The rear of a robot's wrist housing is open, so that a small motor can go in. This cap closes it over the motor's plugs, and must come off for service.

- Datum: the wrist's tilting axis. The housing ends in a flat face 46 mm behind it.
- That face's outline is 65 mm wide and 82 mm high, with edges rounded to 8 mm.
- Two M3 threads, 6.5 mm deep, lie on its upright middle line, 29 mm above and below the axis.
- Plugs and wires reach 54 mm behind the axis.
- The wrist tilts ±120° in a fork. Everything must stay within 68 mm of the axis, and within 34 mm to each side of the middle.
- Indoor use, IP40, no load but handling. 40 a year.

Two limits set the depth: the wires at 54 mm and the 68 mm swing. The cap carries the housing's outline on to 60 mm behind the axis. With a 2 mm wall its inside lies at 58 mm, 4 mm clear of the wires. Its large rear corners, of 16 mm radius, keep the farthest point 66.6 mm from the axis.

Forty a year don't pay for a mould, so the cap is sintered from PA12 powder, smoothed and painted. Shell and sunk screw wells then come in one piece.

Each M3 screw sits in a 6.5 mm well inside a 9.5 mm boss. The seat is 3 mm above the joint, so an 8 mm screw goes 5 mm into the housing and its head stays below the surface as the wrist swings.

CAD program (build123d, mm):

```python
"""Wrist cap."""

from math import acos, atan2, cos, degrees, hypot, radians, sin
from build123d import *

WAYS = {"+X": (1, 0, 0), "-X": (-1, 0, 0), "+Y": (0, 1, 0), "-Y": (0, -1, 0), "+Z": (0, 0, 1), "-Z": (0, 0, -1)}
CLEAR = {3: 3.4, 4: 4.5, 5: 5.5, 6: 6.6, 8: 9, 10: 11}  # ISO 273, medium
DRAFT = 1.2
COVER_WALL = 2


def spot(axis, level, point):
    """The place at that level along an axis; point holds the other two coordinates in their order."""
    place = list(point)
    place.insert("XYZ".index(axis[-1]), level)
    return Vector(*place)


def facing(side, level, point=(0, 0)):
    """A frame on a face, with z pointing out of it."""
    return Plane(spot(side, level, point), x_dir=WAYS["+Y" if side[1] == "X" else "+X"], z_dir=WAYS[side]).location


def polar(radius, angle, centre=(0, 0)):
    return centre[0] + radius * cos(radians(angle)), centre[1] + radius * sin(radians(angle))


def grid(us, vs):
    return [(u, v) for u in us for v in vs]


def both(size, middle=0):
    return middle - size, middle + size


CENTRE = (0, 0)
WRIST_SIDE = 32.5
WRIST_R = 8
WRIST_SEAM = 46
WRIST_PROFILE = [(-76, -25, 12), (44, -25, 16), (44, 25, 16), (-76, 25, 12)]
WRIST_CAP_SCREWS = grid([0], both(29))


def band(discs, inset=0):
    """A face bounded by arcs and their common tangents, anticlockwise round discs (u, v, r); a negative r is a hollow curve."""
    discs = [(u, v, r - inset) for u, v, r in discs]
    normals = [degrees(atan2(b[1] - a[1], b[0] - a[0]) - acos((a[2] - b[2]) / hypot(b[0] - a[0], b[1] - a[1])))
               for a, b in zip(discs, discs[1:] + discs[:1])]
    edges = []
    for k, (u, v, r) in enumerate(discs):
        enter, leave, ahead = normals[k - 1], normals[k], discs[(k + 1) % len(discs)]
        turn = (leave - enter) % 360 if r > 0 else -((enter - leave) % 360)
        edges.append(Edge.make_three_point_arc(*(polar(r, enter + turn * t, (u, v)) for t in (0, 0.5, 1))))
        edges.append(Edge.make_line(polar(r, leave, (u, v)), polar(ahead[2], leave, ahead[:2])))
    return Face(Wire(edges))


def side_view(discs, x=0, inset=0):
    return Plane.YZ.offset(x) * band(discs, inset)


def rod(axis, span, d, points=(CENTRE,), mode=Mode.ADD):
    with Locations(*(facing("+" + axis, sum(span) / 2, p) for p in points)):
        Cylinder(d / 2, max(span) - min(span), mode=mode)


def face_off(side, level):
    """Takes away all that stands beyond a face."""
    with Locations(facing(side, level)):
        Box(1200, 1200, 400, align=(Align.CENTER, Align.CENTER, Align.MIN), mode=Mode.SUBTRACT)


def slab(discs, sides, radius=0, inset=0):
    """A side profile drawn to both sides with draft, with its edges rounded."""
    with BuildPart() as body:
        for way, side in zip((-1, 1), sides):
            face = side_view(discs, 0, inset)
            extrude(face if way > 0 else -face, side - inset, taper=DRAFT)
        if radius:
            ends = body.faces().filter_by(Axis.X).sort_by(Axis.X)
            fillet(ends[0].edges() + ends[-1].edges(), radius - inset)
    return body.part


def screw_wells(side, level, points, size, seat, skin):
    """Bosses inside a cover, each with a sunk seat for its screw's head."""
    way, well = sum(WAYS[side]), 1.5 * size + 2
    with BuildPart(mode=Mode.PRIVATE) as bosses:
        rod(side[1], (level, level + way * 70), well + 3, points)
        add(skin, mode=Mode.INTERSECT)
    add(bosses.part)
    rod(side[1], (level + way * seat, level + way * 70), well, points, Mode.SUBTRACT)
    rod(side[1], (level - way, level + way * 70), CLEAR[size], points, Mode.SUBTRACT)


def wrist_body(inset=0):
    return slab(WRIST_PROFILE, (WRIST_SIDE, WRIST_SIDE), WRIST_R, inset)


with BuildPart() as cap:
    add(wrist_body())
    add(wrist_body(COVER_WALL), mode=Mode.SUBTRACT)
    face_off("-Y", WRIST_SEAM)
    screw_wells("+Y", WRIST_SEAM, WRIST_CAP_SCREWS, 3, 3, wrist_body(1))

result = cap.part
```
